- Rear panel of a TV cabinet. It keeps the case square and ties top and bottom together, so that they carry a 50 kg television as one deep beam: up to 250 N of shear.
- The case opening is 1170 x 365 mm. Top, bottom and both sides have a groove 4.4 wide and 7 deep all round it.
- Datum: the middle of the opening.
- Two uprights touch its front face at x = ±207.5. Each has 2.8 mm pilot holes at heights ±110, for 4 mm pan-head screws.
- Between the uprights lie two open compartments, centred at heights ±95. Leads with plugs up to 40 mm across leave through each.
- The front face is seen in the open compartments. Dry rooms; 2,000 a year.

A panel that only closed the case could be thin and loose. This one is a shear web, so it is glued into the groove on all four sides. At 4 mm thick the shear is highest through the two cable holes, at 250 / (4 x (365 - 2 x 50)) = 0.24 MPa, which MDF carries easily, and the 4.4 mm groove leaves room for glue.

The outline is 1183 x 378 mm. Each edge enters its groove by 6.5 mm and keeps 0.5 mm of play, so the panel never holds a case joint open.

Two 50 mm holes, one in the middle of each open compartment, pass a 40 mm plug with 5 mm to spare all round. Four 5 mm holes let the screws pull the sheet against the uprights.

Veneered MDF matches the rest of the inside. The router cuts the holes first, while the sheet is still whole and well held, and the outline last.

The model, in CadQuery:

```python
"""Back, drawn lying on its rear face about the middle of the opening: heights run along y, and the front face is up."""

import cadquery as cq

BOTH = (-1, 1)
WIDTH = 1200
CASE_H = 395
BOARD = 15  # MDF, bought with 0.5 beech veneer on both faces
OPEN_BAY_W = 400
INNER_W, INNER_H = WIDTH - 2 * BOARD, CASE_H - 2 * BOARD
DIVIDER_X = (OPEN_BAY_W + BOARD) / 2
BACK_T = 4
BACK_GROOVE_DEPTH = 7
BACK_PLAY = 0.5
BACK_W, BACK_H = (size + 2 * (BACK_GROOVE_DEPTH - BACK_PLAY) for size in (INNER_W, INNER_H))
CABLE_D = 50  # a hole in the middle of each open compartment
CABLE_HOLES = [(0, side * (INNER_H + BOARD) / 4) for side in BOTH]
BACK_SCREW_Z = 110
BACK_HOLE_D = 5
BACK_HOLES = [(side * DIVIDER_X, z) for z in (BACK_SCREW_Z, -BACK_SCREW_Z) for side in BOTH]

back = (
    cq.Workplane("XY")
    .box(BACK_W, BACK_H, BACK_T, centered=(True, True, False))
    .faces(">Z")
    .workplane(origin=(0, 0, BACK_T))
    .pushPoints(CABLE_HOLES)
    .hole(CABLE_D)
    .faces(">Z")
    .workplane(origin=(0, 0, BACK_T))
    .pushPoints(BACK_HOLES)
    .hole(BACK_HOLE_D)
)

result = back
```
